A person walking in powered leg braces needs an emergency stop, a start and a mode button on the chest. The housing sits on a backpack's shoulder strap, 50 mm wide and 5 mm thick, and is hit with the palm in a hurry. A backing plate behind the strap brings four 2.9 mm tapping screws, on 32 by 66 mm, which reach 9 mm into the housing. The stop has a 30 mm mushroom head, needs a 16 mm panel hole and reaches 34 mm behind the panel's outer face with its tabs. The two push buttons need 12 mm holes and have nuts 14 mm across flats. One cable enters at the upper end through an M12 gland, whose nut is 18 mm across flats. Twenty are needed a year.

The stop's depth sets the height: 34 mm plus 10 mm for wires makes 44. At 46 mm wide the pod stays inside the strap, and it is 80 mm long.

The stop's hole, 16.4 mm, lies 10 mm above the middle. The two 12.2 mm holes lie 17 mm below the middle and 10 mm to either side. That leaves about 7 mm between mushroom and button rims, so a palm on the stop is less likely to press the others.

It is a PA12 shell printed from powder, with 2 mm walls and an open back through which everything is wired. Solid corner posts take the screws in 2.3 mm pilots, 11 mm deep. They stand 24 mm apart, which lets the gland's nut turn between them. The gland's hole is 13 mm above the open back. The front edges are rounded by 3 mm, because a palm comes down on them in a hurry.

The model, in FreeCAD:

```python
"""Stop pod."""

import FreeCAD as App
import Part
from FreeCAD import Vector

TAPPING_PILOT = 2.3
GLAND_HOLE = 12.4
POD_SIZE, POD_WALL, POD_SCREWS, BUTTON_HOLE = (46, 80, 44), 2, (32, 66), 16.4
STOP_AT = 10
PUSH_AT = ((-10, -17), (10, -17))
PUSH_HOLE = 12.2
POD_OUTLET_Z = 13


def corners(pitch, at=(0, 0)):
    return [(at[0] + i * pitch[0] / 2, at[1] + j * pitch[1] / 2) for i in (-1, 1) for j in (-1, 1)]


POD_OUTLET = Vector(0, POD_SIZE[1] / 2, POD_OUTLET_Z)


def rounded_box(width, length, height, radius, at=(0, 0)):
    box = Part.makeBox(width, length, height, Vector(at[0] - width / 2, at[1] - length / 2, 0))
    return box.makeFillet(radius, [e for e in box.Edges if e.BoundBox.ZLength > height / 2])


def make_stop_pod():
    width, length, height = POD_SIZE
    pod = rounded_box(width, length, height, 7)
    pod = pod.makeFillet(3, [e for e in pod.Edges if e.CenterOfMass.z > height - 0.01])

    depth = height - POD_WALL
    cavity = rounded_box(width - 2 * POD_WALL, length - 2 * POD_WALL, depth, 7 - POD_WALL)
    posts = [rounded_box(11, 11, depth, 3, at) for at in corners((POD_SCREWS[0] + 3, POD_SCREWS[1] + 3))]
    pod = pod.cut(cavity.cut(posts))

    holes = [Part.makeCylinder(BUTTON_HOLE / 2, height + 1, Vector(0, STOP_AT, 0))]
    holes += [Part.makeCylinder(PUSH_HOLE / 2, height + 1, Vector(x, y, 0)) for x, y in PUSH_AT]
    holes += [Part.makeCylinder(TAPPING_PILOT / 2, 11, Vector(x, y, 0)) for x, y in corners(POD_SCREWS)]
    holes.append(Part.makeCylinder(GLAND_HOLE / 2, POD_WALL, POD_OUTLET, Vector(0, -1, 0)))
    return pod.cut(holes)


result = make_stop_pod()
Part.show(result)
```
